Background: in a sealed air gripper, a toothed round rack slides through two plain bearings, and its teeth pass into both of them. This part is one such bearing.
- Seat: 13 H7 and 12 long, in an aluminium housing.
- Rack: hardened steel ground to 9.97. Its teeth lie on one side within 102 degrees of the round, and their tips are 4.5 from the axis.
- The pinion is on the tooth side. The finger load acts at right angles to that.
- Load: 21 N m on the rack, shared by two bearings 57 mm apart between centres.
- Speed 190 mm/s, greased. Play once fitted: 0.03 to 0.07.
- It must stay put without screws.
- 2,000 a year.

21 N m over 57 mm puts 370 N on each bearing. The way for the teeth takes 2.3 of the 10 mm width that faces this load, which leaves 370 / (7.7 × 12) = 4 MPa. That is light for greased bronze. A thin lining would be scraped away by the teeth, so the bush is solid.

A way is broached along the tooth side: a 9.2 round set 0.9 off centre. It frees 116 degrees of the bore, which clears the teeth by 7 degrees a side. The finger load comes at 90 degrees to it and lands on full bronze against unbroken steel. The wall behind the way is still 1 mm.

The outside is 13.04, for a press of 0.04. Pressing closes the bore by an estimated 0.025, so I bore it 10.03, and the rack keeps about 0.035 of play. Outside and bore are turned in one chucking to fine limits, because the press decides the play.

The part in build123d (millimetres):

```python
"""Rack bush. The way for the teeth looks toward -y; the press mandrel keys into it."""

import math
from build123d import *

DRILL_POINT = 140
LEAD = 0.3  # lead-in chamfer
GUIDE_D = 13
RACK_D = 10
RACK_BUSH_L, RACK_BUSH_PRESS = 12, 0.04
RACK_BUSH_CLOSURE = 0.03  # bored so much over, 10 E6 as ISO 4379; pressed in, it leaves the rack 0.03 to 0.07
TOOTH_WAY_D, TOOTH_WAY_OFFSET = 9.2, 0.9
RACK_BUSH_D, RACK_BUSH_BORE = GUIDE_D + RACK_BUSH_PRESS, RACK_D + RACK_BUSH_CLOSURE  # both before it is pressed in
Z = Vector(0, 0, 1)
FOOT = (Align.CENTER, Align.CENTER, Align.MIN)


def point_length(d):
    return d / 2 / math.tan(math.radians(DRILL_POINT / 2))


def hole(at, way, d, depth, start=0, lead=0, pointed=False):
    """A round hole from start to depth, with a lead-in, and a flat floor or a drill's point."""
    mouth = Plane(at, z_dir=way)
    with Locations(mouth.offset(start)):
        Cylinder(d / 2, depth - start, align=FOOT, mode=Mode.SUBTRACT)
        if lead:
            Cone(d / 2 + lead, d / 2, lead, align=FOOT, mode=Mode.SUBTRACT)
    if pointed:
        with Locations(mouth.offset(depth)):
            Cone(d / 2, 0, point_length(d), align=FOOT, mode=Mode.SUBTRACT)


def disc(d, z0, z1):
    with Locations((0, 0, z0)):
        Cylinder(d / 2, z1 - z0, align=FOOT)


with BuildPart() as bush:
    disc(RACK_BUSH_D, 0, RACK_BUSH_L)
    hole((0, 0, 0), Z, RACK_BUSH_BORE, RACK_BUSH_L)
    chamfer(bush.edges().filter_by(GeomType.CIRCLE), LEAD)
    hole((0, -TOOTH_WAY_OFFSET, 0), Z, TOOTH_WAY_D, RACK_BUSH_L)

result = bush.part
```
